We need the piston for a double-acting gripper cylinder of 63 bore: 7 bar on either side, 10 mm stroke, 5 to 60 °C, 1,000 a year.

Heights are from the cylinder floor, with the piston at its upper stop. The cover is at 22. The rod, 19.97 across, ends at 15 with an M8 thread. It runs in its own bearings and can let the piston wander 0.17 sideways.

The piston carries these bought or finished items:

- packing, 55 × 63 × 3
- split magnet ring, 62 × 54 × 2, for position switches
- O-ring, 19.5 × 1.5, against the rod
- M8 × 16 button-head screw, head 14 × 4.4
- on each face, a rubber ring 1.5 thick, 46 outside and 34.7 inside, which must touch first and stay on without glue

Everything here is round, so I turn it from 6061-T6 bar and anodise it. The outside is 62.5, which leaves 0.25 to the bore. That exceeds the 0.17 of wander, so only the packing touches and no wear ring is needed.

Stops and stroke leave 12 mm over the rubber rings. I make the piston 11 high, with hubs 1 mm high, so each 1.5 mm ring stands 0.5 proud. The hubs taper from 36 to 35.4 at the root, and the stretched ring can't creep off.

The rod enters a socket 4.5 deep, with the O-ring groove in its wall. The screw head sinks into a 4.5 counterbore on the other side. Between them is a 2 mm web. On the closing stroke it carries at most 1,960 N around the 14 mm head, which is 1,960 / 88 = 22 MPa in shear. Packing and magnet have separate grooves, 3.3 and 2.2 wide.

CAD program (OpenSCAD, mm):

```openscad
// Piston. Its heights count from the hub face on the rod's side, which is 10.5 over the cylinder floor at the upper stop.
//
// BODY_H, SEAT_Z and FLOOR_Z count from a level 30 under that floor.

$fn = 96;

PISTON_STROKE = 10;
BODY_H = 62;
EDGE = 0.3;  // broken edges
BORE = 63;  // H7
SEAT_Z = BODY_H - 10;  // shoulder under the cover
FLOOR_Z = 30;
ROD_D = 20;  // H7, the socket for the rod
PISTON_GROOVE_W = 3.3;
PISTON_GROOVE_D = 55;
SPIGOT_GROOVE_D = 22.3;
STATIC_GROOVE_W = 2;
PISTON_FIT = 0.5;  // the rod carries the piston, and only its packing touches the bore
CUSHION_T = 1.5;
// undercut, so that the cushion can't creep off
HUB_D = 36;
HUB_ROOT_D = 35.4;
HUB_H = 1;
PISTON_H = SEAT_Z - FLOOR_Z - PISTON_STROKE - 2 * (CUSHION_T - HUB_H);
PISTON_LAND = 1.2;
PISTON_SEAL_Z = HUB_H + PISTON_LAND + PISTON_GROOVE_W / 2;
MAGNET_BORE = 54;
MAGNET_GROOVE_W = 2.2;
MAGNET_Z = PISTON_SEAL_Z + PISTON_LAND + (PISTON_GROOVE_W + MAGNET_GROOVE_W) / 2;
SOCKET_DEPTH = 4.5;  // takes the rod's end as a spigot
SPIGOT_SEAL_Z = 2;
SCREW_BORE_D = 15;
SCREW_BORE_DEPTH = 4.5;
SCREW_HOLE_D = 8.5;

// Half of the piston's outside, from a hub's face to the rim, as [radius, depth under that face].
function piston_rim() =
    let (rim = (BORE - PISTON_FIT) / 2)
    [[HUB_D / 2, 0], [HUB_ROOT_D / 2, HUB_H], [rim - EDGE, HUB_H], [rim, HUB_H + EDGE]];

module piston_profile() {
    rim = piston_rim();
    polygon(concat(
        [[ROD_D / 2 + EDGE, 0]],
        rim,
        [for (i = [len(rim) - 1 : -1 : 0]) [rim[i][0], PISTON_H - rim[i][1]]],
        [
            [SCREW_BORE_D / 2, PISTON_H],
            [SCREW_BORE_D / 2, PISTON_H - SCREW_BORE_DEPTH],
            [SCREW_HOLE_D / 2, PISTON_H - SCREW_BORE_DEPTH],
            [SCREW_HOLE_D / 2, SOCKET_DEPTH],
            [ROD_D / 2, SOCKET_DEPTH],
            [ROD_D / 2, EDGE]
        ]
    ));
}

module piston() {
    rotate_extrude()
        difference() {
            piston_profile();
            translate([PISTON_GROOVE_D / 2, PISTON_SEAL_Z - PISTON_GROOVE_W / 2])
                square([BORE, PISTON_GROOVE_W]);
            translate([MAGNET_BORE / 2, MAGNET_Z - MAGNET_GROOVE_W / 2])
                square([BORE, MAGNET_GROOVE_W]);
            translate([0, SPIGOT_SEAL_Z - STATIC_GROOVE_W / 2])
                square([SPIGOT_GROOVE_D / 2, STATIC_GROOVE_W]);
        }
}

piston();
```
